- Lower half of a rotor gearbox on a toy quadcopter, which also holds the motor. The aircraft (78 g) stands and lands on four of these, from up to 1 m.
- Datum: rotor axis, hub ceiling z 0, X toward the body; mm.
- Frame hub: joint face z -4.4; outline radius 8.8 about the rotor, 6.1 about the motor. Three 1.4 x 5 tapping screws from below at (14.4, 0) and (-3.3, ±5.7); 1.6 locating holes, 2 deep, at (3.4, ±5.8).
- Motor 7 x 20, axis x 6, top z -5.6; sheds 0.9 W in the rotor's downwash. Two 0.6 leads rise from its lower end to a hub notch, 26° off X about the motor.
- Bush 3 x 2.5 on the rotor axis, underside z -9.5; 1.45 shaft to z -9.9. Higher up the shaft runs in a second such bush, in the hub from z 0 to 2.5.
- Gear: 8.5 across, down to z -3.9.
- Belly equipment reaches z -27.1.
- 400,000 a year.

Gear centres decide this piece. Motor seat and bush seat are in one ABS moulding and are formed by one core, so their 6 mm cannot drift between parts. About 1 mm of plastic remains between them. Two 1.5 mm pegs line the pod up with the hub. The shaft's upper bush is in the hub, close to the gear, so the pegs' 0.1 mm of play can still shift the gear centres by about 0.03 mm either way.

Two crush ribs and the bearing boss grip the can with 0.08 mm of interference, and ledges stop it at the right height. A ring would need a closer bore. The leads rise in a groove between one crush rib and a lower guide rib, so they go in together with the motor.

Two slits run 18 mm up the cup from its lower edge, 3.7 mm wide there, and let the wash cool the can. They narrow upward, so the mould draws straight.

The cup ends in a ring foot at z -31, which clears the belly equipment by 3.9 mm. Walls are 0.9 to 0.95 mm, but 1.7 to 1.8 mm round the bush and down the side of the cup that grips the can toward the rotor. These places cool last and may sink, so both seats have to be measured on the first shots. A landing on one foot has to be drop tested.

The part in FreeCAD (millimetres):

```python
"""Motor pod."""

import math
import FreeCAD as App
import Part
from FreeCAD import Vector

DRAFT = 1.0
FINE_DRAFT = 0.6
LEAD_IN = 0.3
CLEAR_D = 1.8
SINK_D = 3.1
BOSS_D = 3.2
SPOKES = 3
DIMPLE_D = 1.3
EGG_R, EGG_END_R, TAB_R, TAB_AT, POD_SCREW_R = 8.8, 6.1, 4.2, 14.4, 6.6
JOINT_Z, TAB_Z, FLANGE_Z, POD_WALL = -4.4, -5.4, -6.2, 0.95
POD_EDGE_R, CUP_EDGE_R = 0.4, 0.8
CUP_R, FOOT_D, FOOT_BORE, BEARING_BOSS_D = 5.1, 7.2, 5.0, 6.2
CUP_Z, FOOT_Z, BEARING_BOSS_Z = -29.0, -31.0, -11.0
SLIT_W, SLIT_R = 3.7, 3.7
SLIT_H = 18.0
SLIT_DRAFT = 2.1
PEGS = [(3.4, -5.8), (3.4, 5.8)]
PEG_D = 1.5
PEG_H = 1.5
CRUSH_RIB_W, CRUSH_RIB_ANGLE, LEDGE_R = 1.0, 49, 2.0
GUIDE_RIB_ANGLE = 3
MODULE = 0.3
PINION_TEETH = 13
GEAR_TEETH = 27
CENTRES = MODULE * (PINION_TEETH + GEAR_TEETH) / 2
MOTOR_D = 7.0
MOTOR_L = 20.0
MOTOR_Z = -5.6
BUSH_OD = 3.0
BUSH_L = 2.5
LOWER_BUSH_Z = -9.5
MOTOR_PRESS = 0.08
BUSH_PRESS = 0.04
SPOKE_TURNS = [math.radians(k * 360 / SPOKES) for k in range(SPOKES)]
POD_SCREWS = [(TAB_AT, 0)] + [(POD_SCREW_R * math.cos(turn), POD_SCREW_R * math.sin(turn)) for turn in SPOKE_TURNS[1:]]

ORIGIN = Vector(0, 0, 0)
Z_AXIS = Vector(0, 0, 1)


def lean(height, angle=DRAFT):
    return abs(height) * math.tan(math.radians(angle))


def turned(*profile, seam=0):
    """A solid of revolution about Z through the points (radius, z), its seam at the given angle."""
    points = [Vector(r, 0, z) for r, z in profile]
    face = Part.Face(Part.makePolygon(points + points[:1]))
    return face.revolve(ORIGIN, Z_AXIS, 360).rotated(ORIGIN, Z_AXIS, seam)


def post(d, root, tip, draft=DRAFT, seam=0):
    """A drafted boss or core pin from z = root to z = tip, d across at its tip."""
    return turned((0, root), (d / 2 + lean(tip - root, draft), root), (d / 2, tip), (0, tip), seam=seam)


def peg(d, root, tip):
    """A straight peg with a lead-in at its tip."""
    back = math.copysign(LEAD_IN, tip - root)
    return turned((0, root), (d / 2, root), (d / 2, tip - back), (d / 2 - LEAD_IN / 2, tip), (0, tip))


def pad(width, length, root, tip, draft=DRAFT):
    """A drafted rib or pocket from z = root to z = tip, width x length at its tip."""
    wires = []
    for z, grow in ((root, lean(tip - root, draft)), (tip, 0)):
        x, y = width / 2 + grow, length / 2 + grow
        wires.append(Part.makePolygon([Vector(-x, -y, z), Vector(x, -y, z), Vector(x, y, z), Vector(-x, y, z), Vector(-x, -y, z)]))
    return Part.makeLoft(wires, True, True)


def level(shape, z):
    return [e for e in shape.Edges if abs(e.BoundBox.ZMin - z) + abs(e.BoundBox.ZMax - z) < 1e-3]


def egg(z0, inset0, z1, inset1):
    """The gearbox in plan, round gear and pinion, from z0 to z1."""
    sine = (EGG_R - EGG_END_R) / CENTRES
    cosine = math.sqrt(1 - sine**2)
    wires = []
    for z, inset in ((z0, inset0), (z1, inset1)):
        big, small = EGG_R - inset, EGG_END_R - inset
        a, b = Vector(big * sine, big * cosine, z), Vector(CENTRES + small * sine, small * cosine, z)
        c, d = Vector(a.x, -a.y, z), Vector(b.x, -b.y, z)
        wires.append(Part.Wire([
            Part.Arc(a, Vector(-big, 0, z), c).toShape(),
            Part.LineSegment(c, d).toShape(),
            Part.Arc(d, Vector(CENTRES + small, 0, z), b).toShape(),
            Part.LineSegment(b, a).toShape(),
        ]))
    return Part.makeLoft(wires, True, True)


def screw_tab():
    """The tab of the outer screw, a slot in plan."""
    a, b = Vector(CENTRES, TAB_R, JOINT_Z), Vector(TAB_AT, TAB_R, JOINT_Z)
    c, d = Vector(TAB_AT, -TAB_R, JOINT_Z), Vector(CENTRES, -TAB_R, JOINT_Z)
    outline = Part.Wire([
        Part.LineSegment(a, b).toShape(),
        Part.Arc(b, Vector(TAB_AT + TAB_R, 0, JOINT_Z), c).toShape(),
        Part.LineSegment(c, d).toShape(),
        Part.Arc(d, Vector(CENTRES - TAB_R, 0, JOINT_Z), a).toShape(),
    ])
    tab = Part.Face(outline).extrude(Vector(0, 0, TAB_Z - JOINT_Z))
    return tab.makeFillet(POD_EDGE_R, level(tab, TAB_Z))


def cup_slits():
    """Two slits run up the cup from its lower edge, and lay the can open to the rotor's wash."""
    top = CUP_Z + SLIT_H
    slits = pad(SLIT_W - 2 * lean(SLIT_H, SLIT_DRAFT), 2 * CUP_R + 2, CUP_Z, top, SLIT_DRAFT)
    slits = slits.cut(turned((0, CUP_Z), (SLIT_R, CUP_Z), (SLIT_R + lean(SLIT_H, SLIT_DRAFT), top), (0, top)))
    return slits.translated(Vector(CENTRES, 0, 0))


def motor_room():
    """The inside of the cup: two ribs and the bearing boss grip the motor, and it stands on their ledges"""
    floor, motor_end, inside = CUP_Z + POD_WALL, MOTOR_Z - MOTOR_L, CUP_R - POD_WALL + 0.05
    room = post(2 * inside, JOINT_Z, floor, FINE_DRAFT, seam=180)
    bearing = post(2 * (CENTRES - MOTOR_D / 2) + 0.5, floor, JOINT_Z, FINE_DRAFT, seam=180)
    room = room.cut(bearing.translated(Vector(-CENTRES, 0, 0)))
    for side in (-1, 1):
        rib = pad(CUP_R - LEDGE_R, CRUSH_RIB_W - 0.2, floor, JOINT_Z, FINE_DRAFT)
        rib = rib.translated(Vector((LEDGE_R + CUP_R) / 2, 0, 0))
        room = room.cut(rib.rotated(ORIGIN, Z_AXIS, side * CRUSH_RIB_ANGLE))
    # A lower rib makes a groove with one of them, in which the leads lie while the motor goes in
    rib = pad(CUP_R - MOTOR_D / 2 - LEAD_IN, CRUSH_RIB_W - 0.2, floor, MOTOR_Z, FINE_DRAFT)
    rib = rib.translated(Vector((MOTOR_D / 2 + LEAD_IN + CUP_R) / 2, 0, 0))
    room = room.cut(rib.rotated(ORIGIN, Z_AXIS, GUIDE_RIB_ANGLE))
    r = (MOTOR_D - MOTOR_PRESS) / 2
    motor = turned((0, JOINT_Z), (r + 0.25, JOINT_Z), (r + 0.2, MOTOR_Z), (r, MOTOR_Z - 0.6), (r, motor_end), (0, motor_end))
    return room.fuse(motor).removeSplitter()


def make_motor_pod():
    floor = FLANGE_Z + POD_WALL
    pod = egg(JOINT_Z, 0, FLANGE_Z, lean(FLANGE_Z - JOINT_Z))
    pod = pod.makeFillet(POD_EDGE_R, level(pod, FLANGE_Z))
    pod = pod.fuse(screw_tab()).removeSplitter()
    pod = pod.cut(egg(JOINT_Z, POD_WALL, floor, POD_WALL + lean(POD_WALL)))
    # The seams of the bosses lie inside the wall
    for x, y in POD_SCREWS[1:]:
        pod = pod.fuse(post(SINK_D + 1.1, floor, JOINT_Z, seam=math.copysign(90, y)).translated(Vector(x, y, 0)))
    for x, y in PEGS:
        pod = pod.fuse(post(BOSS_D - 0.3, floor, JOINT_Z, seam=math.copysign(90, y)).translated(Vector(x, y, 0)))
    pod = pod.removeSplitter()
    for x, y in PEGS:
        pod = pod.fuse(peg(PEG_D, JOINT_Z, JOINT_Z + PEG_H).translated(Vector(x, y, 0)))

    # Motor cup with its foot, and the boss of the lower bush
    cup = post(2 * CUP_R, FLANGE_Z, CUP_Z, FINE_DRAFT, seam=90)
    cup = cup.makeFillet(CUP_EDGE_R, level(cup, CUP_Z))
    cup = cup.fuse(post(FOOT_D, CUP_Z, FOOT_Z, 2))
    cup = cup.cut(post(FOOT_BORE, FOOT_Z, CUP_Z, 2)).removeSplitter()
    cup = cup.makeFillet(POD_EDGE_R, level(cup, FOOT_Z))
    cup = cup.fuse(post(DIMPLE_D, CUP_Z, CUP_Z - 0.3, 30))
    pod = pod.fuse(cup.translated(Vector(CENTRES, 0, 0)))
    boss = post(BEARING_BOSS_D, FLANGE_Z, BEARING_BOSS_Z)
    boss = boss.makeFillet(POD_EDGE_R, level(boss, BEARING_BOSS_Z))
    pod = pod.fuse(boss).removeSplitter()

    pod = pod.cut(motor_room().translated(Vector(CENTRES, 0, 0)))
    r, top = (BUSH_OD - BUSH_PRESS) / 2, LOWER_BUSH_Z + BUSH_L
    pod = pod.cut(turned((0, floor), (r + 0.16, floor), (r + 0.12, top + LEAD_IN), (r, top), (r, LOWER_BUSH_Z), (1, LOWER_BUSH_Z), (1, BEARING_BOSS_Z + POD_WALL), (0, BEARING_BOSS_Z + POD_WALL)))
    pod = pod.cut(cup_slits())
    for x, y in POD_SCREWS:
        pod = pod.cut(post(CLEAR_D, JOINT_Z, TAB_Z).translated(Vector(x, y, 0)))
    for x, y in POD_SCREWS[1:]:
        pod = pod.cut(post(SINK_D - 0.1, FLANGE_Z, TAB_Z).translated(Vector(x, y, 0)))
    return pod.removeSplitter()


result = make_motor_pod()
Part.show(result)
```
